Frame of a fibre plug that latches in an adapter. Lengths run back from its front face; y and z from its axis.

- Adapter: nose 9.54 x 4.94 mm, round flanks; top key 2.5 wide, 0.7 high. Two hooks run in side grooves 2.9 high, 8.44 across, to catches at 8, and need room to 9.5.
- Ferrule: 6.4 x 2.45, floating 0.1 all round; its 7 x 3 shoulder stops at 4.9.
- Spacer, between ferrule and main spring: 6.3 x 3, 6.9 to 9.4, then a round seat of 4.4 to 10.2. It moves back up to 1.5 with the ferrule.
- Main spring: 4.6 outside, 10.2 to 18.8.
- Rear body, from behind: arms 2.7 high; barbs reach y = ±4.1 and catch at 12.5, raked 15°. Spigot to 18.8.
- Sleeve: 10.5 x 5.6 inside, with ways 3.5 wide, 6.1 apart. Its bottom tooth (2 wide, 1.8 long, to z = -2.55) stops at 10.3. Its rear stops at 22.2 after 2.6 travel. Its 1 mm side holes then stand at 11.8, where a tool's pins press the barbs in.
- Two sleeve springs: 1.35 outside, y = ±4.9, 10.3 to 19.6.
- Loads: cord 50 N plus spring 10 N; cord sideways 33 N at 32.8, through the spigot; sleeve 30 N.
- 500,000 a year.

Grooves, windows and channels open to the sides while the bore runs end to end, so this is a moulding in PBT-GF30 with side slides and two cores that meet at the ferrule's step. The bore widens 0.5° per side from there.

The ferrule's opening is 6.6 x 2.65 mm at the step, with R0.05 corners so that square edges float. Behind it the bore is 7.2 x 3.2 mm, which leaves the shoulder about 0.2 mm of seat.

The main spring needs a round guide of 4.75 mm, opening to 5 mm at the rear. In a body 5.4 mm high that would leave 0.2 mm of wall, so ribs 3.3 mm wide and 6 mm over both run above and below it.

The lower rib starts as a wedge for the sleeve to snap over. The slot behind it is 4.4 mm long: 1.8 mm of tooth plus 2.6 mm of travel. A flange 11 x 6.8 mm stops the sleeve's rear.

The catches have 45° backs, so a pull opens freed hooks. Beside their recesses the wall is only 0.3 mm.

The part in CadQuery (millimetres):

```python
"""Housing."""

from math import radians, tan
import cadquery as cq

DRAFT = 0.5
PLAY = 0.2
LEAD = 0.3  # chamfer on what is plugged together
FERRULE_L, FERRULE_W, FERRULE_H = 8, 6.4, 2.45
FERRULE_OUT = 1.1  # 9.1 in front of the catch (IEC 61754-7: 8.8 to 9.2)
SHOULDER_L = 2
SHOULDER_W = 7
SHOULDER_H = 3
NOSE_D, NOSE_H, NOSE_L = 9.54, 4.94, 7.7
KEY_L, KEY_W, KEY_H = 7.1, 2.5, 0.7
GROOVE_D, GROOVE_H, FLARE = 8.44, 2.9, 0.4
RAMP_X, CREST_X, CATCH_X, RECESS_END = 5.5, 6.5, 8, 9.5
NECK_D, NECK_END, BODY_X = 10.3, 18.4, 19
BODY_D, BODY_H, RIB_W, RIB_H = 10.7, 5.4, 3.3, 6
FLANGE_X, FLANGE_D, FLANGE_H, HOUSING_L = 22.2, 11, 6.8, 23.2
WEDGE_L, WEDGE_Z = 1.4, 2.95
LATCH_X, WINDOW_L, WINDOW_H = 12.5, 1.6, 3.3  # under the tool holes of the drawn-back sleeve
BORE_R, SPRING_GUIDE_D = 0.2, 4.75
OPENING_R = 0.05  # all but sharp, so that the square-edged ferrule floats freely
CHANNEL_Y, CHANNEL_D, CHANNEL_END = 4.9, 1.5, 19.6
SLEEVE_X = 7.5
SLEEVE_L = 12.1
WAIST_X = 2.8
TOOTH_L = 1.8
TOOTH_W = 2
STROKE = round(FLANGE_X - SLEEVE_X - SLEEVE_L, 1)
SPACER_L = 2.5
ARM_Y = (SHOULDER_W + PLAY) / 2
RAKE = tan(radians(15))  # a pull on the cord draws the barbs into their windows
FERRULE_X = -FERRULE_OUT
SPACER_X = FERRULE_X + FERRULE_L
STEP_X = SPACER_X - SHOULDER_L
SPRING_GUIDE_X = SPACER_X + SPACER_L - PLAY
STOP_X = SLEEVE_X + WAIST_X


def turned(outside):
    """A body of revolution about X, from (x, diameter) corners listed front to rear."""
    points = [(outside[0][0], 0)] + [(x, d / 2) for x, d in outside] + [(outside[-1][0], 0)]
    return cq.Workplane("XY").polyline(points).close().revolve(360, (0, 0, 0), (1, 0, 0))


def slab(heights, reach):
    """A slab reaching equally far to both sides, from (x, height) corners listed front to rear."""
    points = [(x, h / 2) for x, h in heights] + [(x, -h / 2) for x, h in heights[::-1]]
    return cq.Workplane("XZ").polyline(points).close().extrude(reach, both=True)


def rounded(width, height, radius):
    """A rectangle with rounded corners."""
    return cq.Sketch().rect(width, height).vertices().fillet(radius)


def groove_band():
    """The band across the nose in which the adapter's hooks run, flared at the front to gather them."""
    return slab([(0, GROOVE_H + 2 * FLARE), (2 * FLARE, GROOVE_H), (RECESS_END, GROOVE_H)], BODY_D / 2)


def hook_grooves():
    """The way of the adapter's hooks: lead-in groove, ramp, catch with a 45 degree back, recess."""
    rise = (NOSE_D - GROOVE_D) / 2
    floor = [(0, GROOVE_D - 2 * LEAD), (LEAD, GROOVE_D), (RAMP_X, GROOVE_D), (CREST_X, NOSE_D), (CATCH_X - rise, NOSE_D), (CATCH_X, GROOVE_D), (RECESS_END, GROOVE_D)]
    return groove_band().cut(turned(floor))


def bore_sizes(x):
    """Width, height and spring guide's diameter of the housing's drafted bore at x."""
    spread = 2 * tan(radians(DRAFT))
    room = PLAY + spread * (x - STEP_X)
    return SHOULDER_W + room, SHOULDER_H + room, SPRING_GUIDE_D + spread * (x - SPRING_GUIDE_X)


def housing_bore():
    """The ferrule's opening, the room behind its step, and the main spring's guide, with a chamfered rear mouth."""
    width, height, guide = bore_sizes(HOUSING_L - PLAY)
    mouth_r = BORE_R + (width - SHOULDER_W - PLAY) / 2
    opening = (
        cq.Workplane(cq.Plane(origin=(STEP_X, 0, 0), xDir=(0, 1, 0), normal=(-1, 0, 0)))
        .placeSketch(rounded(FERRULE_W + PLAY, FERRULE_H + PLAY, OPENING_R))
        .extrude(STEP_X, taper=-DRAFT)
    )
    room = (
        cq.Workplane("YZ", origin=(STEP_X, 0, 0))
        .placeSketch(rounded(SHOULDER_W + PLAY, SHOULDER_H + PLAY, BORE_R))
        .extrude(HOUSING_L - PLAY - STEP_X, taper=-DRAFT)
    )
    mouth = (
        cq.Workplane("YZ", origin=(HOUSING_L - PLAY, 0, 0))
        .placeSketch(rounded(width, height, mouth_r))
        .extrude(PLAY, taper=-45)
    )
    spring_guide = turned([(SPRING_GUIDE_X, SPRING_GUIDE_D), (HOUSING_L - PLAY, guide), (HOUSING_L, guide + 2 * PLAY)])
    return opening.union(room).union(mouth).union(spring_guide)


housing = turned([(0, NOSE_D - 2 * LEAD), (LEAD, NOSE_D), (RECESS_END, NOSE_D), (RECESS_END, NECK_D), (NECK_END, NECK_D), (BODY_X, BODY_D), (HOUSING_L, FLANGE_D)])

# flats of nose, body and flange
heights = [(0, NOSE_H - 2 * LEAD), (LEAD, NOSE_H), (NOSE_L, NOSE_H), (NOSE_L + WEDGE_L, BODY_H), (FLANGE_X, BODY_H),
           (FLANGE_X, FLANGE_H), (HOUSING_L, FLANGE_H)]
housing = housing.intersect(slab(heights, BODY_D))

# key
key = (
    cq.Workplane("XZ", origin=(LEAD, 0, NOSE_H / 2))
    .polyline([(0, 0), (KEY_L, 0), (KEY_L - KEY_H, KEY_H), (KEY_H, KEY_H)])
    .close()
    .extrude(KEY_W / 2, both=True)
)
housing = housing.union(key)

# ribs over the main spring
ribs = slab([(NOSE_L, NOSE_H), (NOSE_L + WEDGE_L, 2 * WEDGE_Z), (FLANGE_X, RIB_H)], RIB_W / 2)
housing = housing.union(ribs).cut(hook_grooves())

# spring channels
channels = (
    cq.Workplane("YZ", origin=(RECESS_END, 0, 0))
    .pushPoints([(-CHANNEL_Y - 1, 0), (CHANNEL_Y + 1, 0)])
    .slot2D(2 + CHANNEL_D, CHANNEL_D)
    .extrude(CHANNEL_END - RECESS_END)
)
housing = housing.cut(channels)

# windows for the rear body's barbs
window = (
    cq.Workplane("XY")
    .polyline([(LATCH_X - WINDOW_L, ARM_Y - PLAY), (LATCH_X - PLAY * RAKE, ARM_Y - PLAY), (LATCH_X + 2 * RAKE, ARM_Y + 2), (LATCH_X - WINDOW_L, ARM_Y + 2)])
    .close()
    .extrude(WINDOW_H / 2, both=True)
)
housing = housing.cut(window).cut(window.mirror("XZ"))

# slot behind the wedge stop, in which the sleeve's tooth runs
slot = (
    cq.Workplane("XY", origin=(STOP_X + (TOOTH_L + STROKE) / 2, 0, 0))
    .placeSketch(rounded(TOOTH_L + STROKE, TOOTH_W + 2 * PLAY, BORE_R))
    .extrude(-RIB_H)
)
housing = housing.cut(slot).cut(housing_bore())

result = housing
```
